This ring joins a carafe's handle collar to its steel neck and forms the stopper's sealing ledge. Heights are from the steel mouth, 57 mm across outside and 55 mm inside.

Below it, the neck has a rolled thread of 52 mm crest bore (pitch 5 mm, 400 degrees, starting at -9.6 mm), then a 51.2 mm throat from -16 to -20 mm and a 48 mm bead at -23 mm. A 47 × 2.5 mm O-ring must seal in the throat with 20% squeeze. Above, the ring is welded tight into the PP collar's 78.6 mm bore, whose lower edge is at +6.4 mm. The spout opens from this bore at +10.9 mm, and the ring must stay below that.

The stopper's underside, 74.4 mm across, ends at +8.2 mm. Its lip seal, 49 mm across at the tip and 56 mm overall, needs 3.8 mm of height. A 38 mm filling nozzle must pass. The handle pulls up with 190 N; drinks reach 100 °C. Quantity: 100,000 a year.

The ring has to weld to the collar, so it is PP like its neighbour, injection moulded with two splits that free the thread.

Its ledge lies at +4.4 mm, which gives the stopper's lip its 3.8 mm. No mould seam crosses the ledge or the O-ring's seat. Around it the floor steps up to 0.8 mm under the stopper, so little drink stays there. 

The spigot has a 44 mm bore, 3 mm clear of the nozzle all round. Its thread is 54.4 mm across and overlaps the steel thread by 1.2 mm over 400 degrees. About 0.7 mm of that bears, so 190 N gives 1.5 MPa on average.

Below the thread the spigot narrows to 47.2 mm. The O-ring is stretched on there and has 2.0 mm of room in the throat, hence 20% squeeze; the steel bead shuts it in. The wall here is only about 1.5 mm.

A band 2.5 mm high is pressed into the collar's bore by an ultrasonic shear weld. It is moulded 0.25 mm larger in radius than the bore, 79.1 mm across at its foot, and this excess melts to make the joint. At the bore's own 78.6 mm there would be nothing to melt, and no tight weld.

The part in FreeCAD (millimetres):

```python
"""Neck ring. The well's floor: the stopper seals on its ledge, and its spigot screws into the steel neck and carries the O-ring.

z = 0 is the collar's rim, 34.4 mm above the steel mouth. RIM_Z, NECK_THREAD_Z and BEAD_Z are heights from the carafe's floor.
"""

from math import radians, sin, tan
import FreeCAD as App
import Part
from FreeCAD import Vector

RIM_Z = 214
MOUTH_R = 27.5
THROAT_R = 25.6
NECK_THREAD_Z = 170
NECK_TURN = 400
BEAD_Z = 156.3
WALL = 2.2
WELL_R, WELL_Z, LEDGE_Z, OPENING_R, SILL_Z = 39, -28, -30, 22, -23.5
FLOOR_Z, SUMP = LEDGE_Z - 3.2, 0.8  # the floor lies so close under the stopper that little drink stays there
NECK_CORD, GLAND, GLAND_Z = 2.5, 2, -53.8  # takes an O-ring 47 x 2.5
SHEAR = 0.25  # the weld band's interference with the collar's bore, in radius; it melts in the ultrasonic shear joint
PITCH = 5
THREAD_Z = -15
THREAD_DEPTH, THREAD_CREST, ROLLED_CREST, FLANK, THREAD_PLAY = 1.5, 0.9, 1.8, 25, 0.3
WELL_CREST = 1.6  # of the stopper's thread and the collar's, above this ring
BODY_R = 37.2
BODY_Z = -26.2
STOPPER_GASKET_R = 28
NUT_Z = THREAD_Z + WELL_CREST + (BODY_R + 2 * THREAD_DEPTH - WELL_R) * tan(radians(FLANK)) + 0.03
WAIST_Z = NUT_Z + PITCH / 2
SCREW_Z = NECK_THREAD_Z - RIM_Z - (THREAD_CREST + ROLLED_CREST) / 2 - (THREAD_DEPTH - THREAD_PLAY) * tan(radians(FLANK)) - 0.03


def profile(*corners):
    """A closed section through corners (x, z) or (x, z, radius)."""
    points = [Vector(c[0], 0, c[1]) for c in corners]
    bends = []
    for i, corner in enumerate(corners):
        point = points[i]
        if len(corner) == 2:
            bends.append([point])
            continue
        radius = corner[2]
        back = (points[i - 1] - point).normalize()
        ahead = (points[(i + 1) % len(points)] - point).normalize()
        half = back.getAngle(ahead) / 2
        inward = (back + ahead).normalize()
        reach = radius / tan(half)
        bends.append([point + back * reach, point + inward * (radius / sin(half) - radius), point + ahead * reach])
    edges = []
    for bend, following in zip(bends, bends[1:] + bends[:1]):
        if len(bend) == 3:
            edges.append(Part.Arc(*bend).toShape())
        edges.append(Part.LineSegment(bend[-1], following[0]).toShape())
    return Part.Face(Part.Wire(edges))


def well_r(z):
    """Radius of the well below its thread."""
    return WELL_R + 0.3 * (z - WAIST_Z) / (WELL_Z - WAIST_Z)


def thread(root_r, crest_r, angle, crest=THREAD_CREST):
    """A right-hand thread rib that starts on +x at z = 0; its foot is sunk into the wall."""
    foot_r = root_r + (root_r - crest_r) / 4
    half = crest / 2
    foot = half + abs(foot_r - crest_r) * tan(radians(FLANK))
    helix = Part.makeHelix(PITCH, PITCH * angle / 360, root_r)
    corners = [(foot_r, -foot), (crest_r, -half), (crest_r, half), (foot_r, foot), (foot_r, -foot)]
    rib = Part.makePolygon([Vector(x, 0, z) for x, z in corners])
    return Part.Wire(helix).makePipeShell([rib], True, True)


root, gland, rim = THROAT_R - 0.35, THROAT_R - GLAND, WELL_Z + 2.5
top, low, pan = GLAND_Z + NECK_CORD / 2 + 0.6, BEAD_Z - RIM_Z, BODY_Z - SUMP
weld = [(well_r(WELL_Z) + SHEAR, WELL_Z), (well_r(rim) + SHEAR, rim)]
section = profile(
    (OPENING_R + 0.5, LEDGE_Z, 0.5), (OPENING_R, low), (gland - 0.4, low), (gland - 0.03, low + 1), (gland + 0.03, top, 0.3), (root, top),
    (root, FLOOR_Z, 1), (STOPPER_GASKET_R + 2, FLOOR_Z, 2), (STOPPER_GASKET_R + 5, WELL_Z - 2, 1),
    (WELL_R + WALL, WELL_Z - 2), (WELL_R + WALL, WELL_Z), *weld, (WELL_R - 0.1, SILL_Z - 0.1), (BODY_R + THREAD_PLAY + 0.1, SILL_Z - 0.1),
    (BODY_R + THREAD_PLAY, pan, 3), (STOPPER_GASKET_R + 2.5, pan, 1), (STOPPER_GASKET_R + 0.8, LEDGE_Z, 1))
ring = section.revolve(Vector(0, 0, 0), Vector(0, 0, 1), 360)
ring = ring.fuse(thread(root, MOUTH_R - THREAD_PLAY, NECK_TURN).translated(Vector(0, 0, SCREW_Z))).removeSplitter()

result = ring
Part.show(result)
```
